- Two of these stand 200 mm apart and carry a swing actuator between an upper and a lower jaw.
- Datum: the swing axis and the lower jaw's mid-plane. "Back" is toward the crane.
- Jaws: 25 mm thick, at heights 0 and 547 mm, with M12 threads in their ends 27 mm ahead of the axis and 43 and 113 mm back.
- Mounting plates on the outside take four M12 bolts, at (back, height) 280, 372; 280, 193; 173, 381; and 181, 172 mm. Each plate has a 48 mm hole at 273, 268 mm.
- A 45 mm cross bar runs through both sides at 158, 485 mm.
- The actuator's load arm swings 90 degrees each way. Crossing the plates, it reaches 82 mm back, between heights 279 and 447 mm.
- Load on the pair: 4.9 kN at 505 mm and 1 kN at 250 mm ahead of the axis.
- 300 a year.

The load arm has to swing out through the sides, so each side is a C, open to the front. Its throat lies 105 mm behind the axis and clears the arm's bolt heads by 23 mm.

The upright of the C takes the bending. About its middle, 172 mm back, the loads make 4.9 x 0.677 + 1 x 0.422 = 3.7 kNm. At 134 mm wide and 9.5 mm thick, the two plates have 57 cm3 and bear 66 MPa.

The arms taper to 43 and 47 mm at their tips, since the jaws are bolted along them. An ear at the back reaches the mounting bolts at 280 mm and leaves 30 mm to its edge.

A C this size would waste bar stock, while a laser cuts it from S355 plate with all its holes. These are 13.5 mm for the M12 bolts and 45.3 mm for the cross bar, which is welded in. A 32 mm hole lies in the ear.

The model, in build123d:

```python
"""Head side. The swing axis is at x = -535 and the lower jaw's mid-plane at z = 887; back is +x."""

from itertools import product as crossed
from math import radians, sin, tan
from build123d import *

T10 = 9.53
CLEAR = {3: 3.4, 5: 5.5, 6: 6.6, 8: 9, 10: 11, 12: 13.5, 16: 17.5}
HEAD_OUTLINE = [(-607, 1467, 5), (-607, 1420, 5), (-430, 1385, 25), (-430, 1000, 15), (-607, 905, 5), (-607, 862, 5), (-339, 862, 20), (-296, 902, 20), (-296, 1018, 10),
                (-225, 1018, 10), (-225, 1296, 10), (-296, 1296, 10), (-296, 1406, 20), (-343, 1467, 20)]
HOOK_BOLTS, HEAD_PORT, TIE_AT, TIE_D = [(-255, 1259), (-255, 1080), (-362, 1268), (-354, 1059)], (-262, 1155), (-377, 1372), 45
JAW_Z = (887, 1434)
JAW_BOLT_X = (-562, -492, -422)
CUT = Mode.SUBTRACT
SIDE = Plane.XZ


def closed(corners):
    """A face from corners, each given as the start, middle and end of its arc."""
    edges = []
    for (a, m, b), (following, _, _) in zip(corners, corners[1:] + corners[:1]):
        if (a - b).length > 1e-6:
            edges.append(Edge.make_three_point_arc(a, m, b))
        if (b - following).length > 1e-6:
            edges.append(Edge.make_line(b, following))
    face = Face(Wire(edges))
    return face if face.normal_at().Z > 0 else -face


def outline(points):
    """A polygon through (x, y), rounded where a point is (x, y, radius)."""
    corners = []
    for before, here, after in zip(points[-1:] + points[:-1], points, points[1:] + points[:1]):
        p, r = Vector(*here[:2]), sum(here[2:])
        u, v = (Vector(*before[:2]) - p).normalized(), (Vector(*after[:2]) - p).normalized()
        half = radians(u.get_angle(v)) / 2
        corners.append((p + u * (r / tan(half)), p + (u + v).normalized() * (r / sin(half) - r), p + v * (r / tan(half))) if r else (p, p, p))
    return closed(corners)


def circles(d, points=((0, 0),)):
    return [Face(Wire.make_circle(d / 2)).moved(Pos(*p)) for p in points]


def pierce(plane, d, points, t):
    extrude([plane * c for c in circles(d, points)], t, mode=CUT)


with BuildPart() as part:
    extrude(SIDE * outline(HEAD_OUTLINE), T10)
    pierce(SIDE, CLEAR[12], HOOK_BOLTS + list(crossed(JAW_BOLT_X, JAW_Z)), T10)
    pierce(SIDE, TIE_D + 0.3, [TIE_AT], T10)
    pierce(SIDE, 32, [HEAD_PORT], T10)

result = part.part
```
